A vacuum pump runs inside the cabinet of a laboratory oven. This cover closes the front of its bay, comes off for service and lets cooling air in.

- The opening is 816 mm wide and 371 mm high, between two posts, a floor rim and a fascia.
- The cover lies against a lip 28 mm wide along each post, 10.9 mm behind the cabinet's face. It must not stand out from that face.
- The lips hold M4 nuts 392 mm to each side of the middle, 24 and 343 mm above the opening's lower edge.
- The pump draws up to 4 A at 230 V, nearly all of which ends as heat. Provide at least 120 cm² of free area, low down, where the air is coolest.
- A 12 mm test finger must not pass.
- The cabinet is welded, so the opening varies slightly.
- 150 covers a year.

Nothing loads this cover, so a flat sheet is enough: 0.91 mm steel DC01, laser cut and powder coated, with no folds. The posts' lips support both its ends.

It measures 813 x 368 mm, which leaves 1.5 mm all round. The screw holes are 5.2 mm for M4, so the cover can shift 0.6 mm each way to suit a welded cabinet and still not touch the posts.

Air enters through 29 upright slots, 6.35 mm wide and 76 mm high. Together they open 29 x 6.35 x 76 = 14 000 mm², or 140 cm². Their width stops a 12 mm finger, and 19 mm of metal stays between them. The row begins 12 mm above the opening's lower edge. It ends 359 mm from the middle on each side, so the posts' lips, which begin at 380 mm, cover none of it.

CAD program (build123d, mm):

```python
"""Front access panel."""

from build123d import *

GA20 = 0.91
PANEL_HOLE = 5.2
SLOT_W, SLOT_PITCH = 6.35, 25.4  # air slots


def grid(xs, ys):
    return [(x, y) for x in xs for y in ys]


def pair(half):
    return (-half, half)


def row(pitch, count, middle=0):
    return [middle + pitch * (k - (count - 1) / 2) for k in range(count)]


CAB_W = 914
POST_Z0 = 69
FRONT_POST = 49
FASCIA_Z0 = 440
PANEL_GAP = 1.5
FRONT_PANEL_SCREWS = grid(pair(392), (93, 412))
PANEL_SLOTS = 29
PANEL_SLOT_H = 76
FRONT_SLOT_Z = 119
HOSE_HOLE = 50.8
post = FRONT_POST
top = FASCIA_Z0
slots = FRONT_SLOT_Z
screws = FRONT_PANEL_SCREWS
hoses = ()

with BuildPart() as panel:
    with BuildSketch(Plane((0, -POST_Z0, 0))):
        with Locations((0, (POST_Z0 + top) / 2)):
            RectangleRounded(CAB_W - 2 * post - 2 * PANEL_GAP, top - POST_Z0 - 2 * PANEL_GAP, 4)
        with Locations(*grid(row(SLOT_PITCH, PANEL_SLOTS), (slots,))):
            Rectangle(SLOT_W, PANEL_SLOT_H, mode=Mode.SUBTRACT)
        with Locations(*screws):
            Circle(PANEL_HOLE / 2, mode=Mode.SUBTRACT)
        for hose in hoses:
            with Locations(hose):
                Circle(HOSE_HOLE / 2, mode=Mode.SUBTRACT)
    extrude(amount=-GA20)

result = panel.part
```
